Body of the hydraulic damper that brakes a prosthetic knee. Datum: lower pin axis; z up the rod, y forward; mm.

- Lower pin: 8 diameter, in two flanged bushes, 10 outside, flanges 1 thick. The frame's bosses stand 20.4 apart, its side walls 37.
- Piston: 25.4 diameter, underside from z 55 down to 16.7; its bolt head, 9 across, reaches 2.5 lower.
- Ring piston: 28 diameter, comes down to z 66.5; its seal works from z 67.5 to 79.
- Gland: M30 × 1, pilot 30.5, seated at z 90.
- Valve sleeve on an axis at y 25: 12.5 diameter from z 54, waisted to 10.1 from z 60 to 66.8 for the oil, 14 above that, top 84. Its 10 mm nose, down to z 47, and a check disc under that need an 11.6 room, z 45.2 to 54. A spring, 8 across, stands below the disc from z 41.5. The sleeve's cover takes M3 screws at x ±10.5.
- Oil goes from the piston's underside to below the sleeve, and from z 65.5 beside the sleeve back above the piston.
- Filling screw: M4, on a sealing washer 8 across.
- Oil up to 205 bar; 9.5 kN on the pin; -10 to 50 °C outside, the oil up to 95 °C. 300 a year.

Pressure, two parallel bores and an eye in one piece call for a block milled from 7075-T6, hard anodised so that the seals run on a hard face.

The barrel is 34 mm outside, which leaves 1.5 mm to each side wall. Round the piston the wall is 4.3 mm, thick enough to need Lamé's formula: 20.5 × (17² + 12.7²) / (17² - 12.7²) = 72 MPa at the bore. Round the ring piston it is 3 mm, and carries 107 MPa if the full pressure gets there.

A lobe of 11.5 mm radius holds the valve, with two ears for the M3 screws. The bores step down from the top, so each is reached from one side, and 20° cones lead the O-rings in.

Three straight 3.3 mm drillings make the oil ways: one across at z 17, one rising at 8° to the check disc, one across at z 65.5. Their mouths are opened to 4 mm for sealing plugs. A side hole at the upper way, tapped M4 and spot-faced for the washer, serves for filling. The eye is 18 mm wide, 20 over the bush flanges.

CAD program (CadQuery, mm):

```python
"""Cylinder."""

import cadquery as cq
from math import acos, atan2, cos, degrees, hypot, radians, sin, tan

LEAD_IN = 0.5
BREAK = 0.3
BUSH_D = 10
SEAL_LEAD = 20                                  # degrees: the lead-in of a bore for its O-ring, ISO 3601-2
TAP_DRILL = {1.6: 1.25, 3: 2.5, 4: 3.3, 5: 4.2, 6: 5, 8: 6.8}
CYLINDER_D, CYLINDER_Z, CYLINDER_TOP = 34, 11, 90
BORE, FLOOR_Z, STEP_Z, ACCUMULATOR_BORE = 25.4, 15, 66.5, 28
WELL_D, WELL_Z = 10, 13                         # takes the piston bolt's head at full stroke
RELIEF_BORE, RELIEF_Z = 26.4, 63.5              # so that the piston's seal goes in clear of the return hole
GLAND_THREAD, GLAND_THREAD_Z, GLAND_CORE_Z, GLAND_PILOT_D, GLAND_PILOT = 30, 82.5, 80.4, 30.5, 1.5      # M30 x 1 under a plain pilot
LOW_EYE_R = 9
LOW_EYE_W = 18
VALVE_Y, LOBE_R, LOBE_Z, LOBE_TOP, RIB_Y, RIB_R = 25, 11.5, 39, 84, 19, 5
SLEEVE_D = 14
SLEEVE_LOW_D = 12.5
SLEEVE_Z = 47
SLEEVE_SEAT_Z = 54
SLEEVE_STEP_Z = 63.3                            # the bore is stepped, so that the lower seal passes clear of the return hole
RETURN_Z = 65.5
DISC_T = 1
DISC_LIFT = 0.8
DISC_ROOM_D = 11.6
DISC_STOP_D = 10.4
CHECK_SPRING_D = 8
CHECK_SPRING_L = 4.5
CHECK_SEAT = 1
PASSAGE_Y, PASSAGE_LEAN, OUTLET_Z = 16, 8, 17   # oil ways
OIL_D = 3.3
PLUG_D = 4
PLUG_L = 4
FILL_SPOT_D = 8.5
FILL_SPOT = 3
PLATE_SCREW_X = 10.5
LOBE_EAR_R = 4.5
DISC_Z = SLEEVE_Z - DISC_T
CHECK_SPRING_Z = DISC_Z - CHECK_SPRING_L


def polar(centre, radius, angle):
    return centre[0] + radius * cos(radians(angle)), centre[1] + radius * sin(radians(angle))


def tangent(a, ra, b, rb):
    """The angle at which a line touches two circles, going anticlockwise round both from a to b."""
    return degrees(atan2(b[1] - a[1], b[0] - a[0]) - acos((ra - rb) / hypot(b[0] - a[0], b[1] - a[1])))


def belt(z, *circles):
    """The outline round (x, y, radius) circles, given anticlockwise, at height z."""
    following = [*circles[1:], circles[0]]
    angles = [tangent(a[:2], a[2], b[:2], b[2]) for a, b in zip(circles, following)]
    out = cq.Workplane("XY", origin=(0, 0, z)).moveTo(*polar(circles[0], circles[0][2], angles[-1]))
    for before, angle, a, b in zip([angles[-1], *angles], angles, circles, following):
        middle = before + (angle - before) % 360 / 2
        out = out.threePointArc(polar(a, a[2], middle), polar(a, a[2], angle)).lineTo(*polar(b, b[2], angle))
    return out.close()


def drilled(d, at, way, depth, tap_d=None, tap_depth=0.0):
    """A blind hole with the drill's point; its tapped length is drawn at the thread's major diameter."""
    mouth = [(tap_d / 2, 0), (tap_d / 2, tap_depth), (d / 2, tap_depth)] if tap_d else [(d / 2, 0)]
    section = [(0, 0), *mouth, (d / 2, depth), (0, depth + d / 2 / tan(radians(59)))]
    hole = cq.Workplane("XZ").polyline(section).close().revolve(360, (0, 0), (0, 1))
    return hole.val().moved(cq.Plane(origin=at, normal=way).location)


def lead_in(d, at, way, size=LEAD_IN):
    """The chamfer at the mouth of a bore."""
    return cq.Solid.makeCone(d / 2 + size, d / 2 - size, 2 * size, cq.Vector(at), cq.Vector(way))


def seal_lead(bore, mouth, at):
    """The cone that leads an O-ring down from a wider mouth into its bore."""
    depth = (mouth - bore + 1) / 2 / tan(radians(SEAL_LEAD))
    return cq.Solid.makeCone(mouth / 2, (bore - 1) / 2, depth, cq.Vector(at), cq.Vector(0, 0, -1))


FAR = 60
BARREL, PLATE_SCREWS = (0, 0, CYLINDER_D / 2), [(side * PLATE_SCREW_X, VALVE_Y) for side in (1, -1)]
OIL_WAYS = [((0, PASSAGE_Y, CYLINDER_Z), (0, sin(radians(PASSAGE_LEAN)), cos(radians(PASSAGE_LEAN))), DISC_Z - DISC_LIFT - CYLINDER_Z - 0.7),
            ((0, RIB_Y + RIB_R, OUTLET_Z), (0, -1, 0), RIB_Y + RIB_R - BORE / 2 + 1),
            ((0, VALVE_Y + LOBE_R, RETURN_Z), (0, -1, 0), VALVE_Y + LOBE_R - BORE / 2 + 1)]
FILL_X = FILL_SPOT - PLATE_SCREW_X - LOBE_EAR_R
PLATE_THREAD, PLATE_DRILL = 7.5, 9.5
MAIN_BORES = [(WELL_D, WELL_Z), (BORE, FLOOR_Z), (RELIEF_BORE, RELIEF_Z), (ACCUMULATOR_BORE, STEP_Z), (GLAND_THREAD - 1, GLAND_CORE_Z), (GLAND_THREAD, GLAND_THREAD_Z - LEAD_IN),
              (GLAND_PILOT_D, CYLINDER_TOP - GLAND_PILOT - LEAD_IN)]
VALVE_BORES = [(CHECK_SPRING_D + 0.4, CHECK_SPRING_Z), (DISC_STOP_D, CHECK_SPRING_Z + CHECK_SEAT), (DISC_ROOM_D, DISC_Z - DISC_LIFT), (SLEEVE_LOW_D, SLEEVE_SEAT_Z), (SLEEVE_D, SLEEVE_STEP_Z)]
SEAL_LEADS = [(BORE, RELIEF_BORE, (0, 0, RELIEF_Z)), (ACCUMULATOR_BORE, GLAND_THREAD - 1, (0, 0, GLAND_CORE_Z)),
              (SLEEVE_LOW_D, SLEEVE_D, (0, VALVE_Y, SLEEVE_STEP_Z)), (SLEEVE_D, SLEEVE_D + 1, (0, VALVE_Y, LOBE_TOP))]

rib = belt(CYLINDER_Z, BARREL, (0, RIB_Y, RIB_R)).extrude(LOBE_Z - CYLINDER_Z)
lobe = belt(
    LOBE_Z, BARREL, (*PLATE_SCREWS[0], LOBE_EAR_R), (0, VALVE_Y, LOBE_R), (*PLATE_SCREWS[1], LOBE_EAR_R)
).extrude(LOBE_TOP - LOBE_Z)
collar = cq.Workplane("XY", origin=(0, 0, LOBE_TOP)).circle(CYLINDER_D / 2).extrude(CYLINDER_TOP - LOBE_TOP)
low_eye = (
    cq.Workplane("YZ", origin=(-LOW_EYE_W / 2, 0, 0))
    .moveTo(-LOW_EYE_R, CYLINDER_Z)
    .lineTo(-LOW_EYE_R, 0)
    .threePointArc((0, -LOW_EYE_R), (LOW_EYE_R, 0))
    .lineTo(LOW_EYE_R, CYLINDER_Z)
    .close()
    .moveTo(0, 0)
    .circle(BUSH_D / 2)
    .extrude(LOW_EYE_W)
    .edges("%CIRCLE")
    .edges(cq.selectors.RadiusNthSelector(0))
    .chamfer(LEAD_IN)
)
body = rib.union(lobe).union(collar).union(low_eye)

for y, top, bores in ((0, CYLINDER_TOP, MAIN_BORES), (VALVE_Y, LOBE_TOP, VALVE_BORES)):
    for d, z in bores:
        body = body.cut(cq.Workplane("XY", origin=(0, y, z)).circle(d / 2).extrude(top - z))
body = body.cut(lead_in(GLAND_PILOT_D, (0, 0, CYLINDER_TOP), (0, 0, -1), BREAK))
for lead in SEAL_LEADS:
    body = body.cut(seal_lead(*lead))

for at in PLATE_SCREWS:
    body = body.cut(drilled(TAP_DRILL[3], (*at, LOBE_TOP), (0, 0, -1), PLATE_DRILL, 3, PLATE_THREAD))
for mouth, way, depth in OIL_WAYS:
    start = (cq.Vector(mouth) - cq.Vector(way)).toTuple()
    for d, deep in ((OIL_D, depth), (PLUG_D, PLUG_L)):
        body = body.cut(drilled(d, start, way, deep + 1))
for d, x in ((FILL_SPOT_D, FILL_X), (PLUG_D, 0)):
    body = body.cut(cq.Workplane("YZ", origin=(x, VALVE_Y, RETURN_Z)).circle(d / 2).extrude(-FAR))

result = body
```
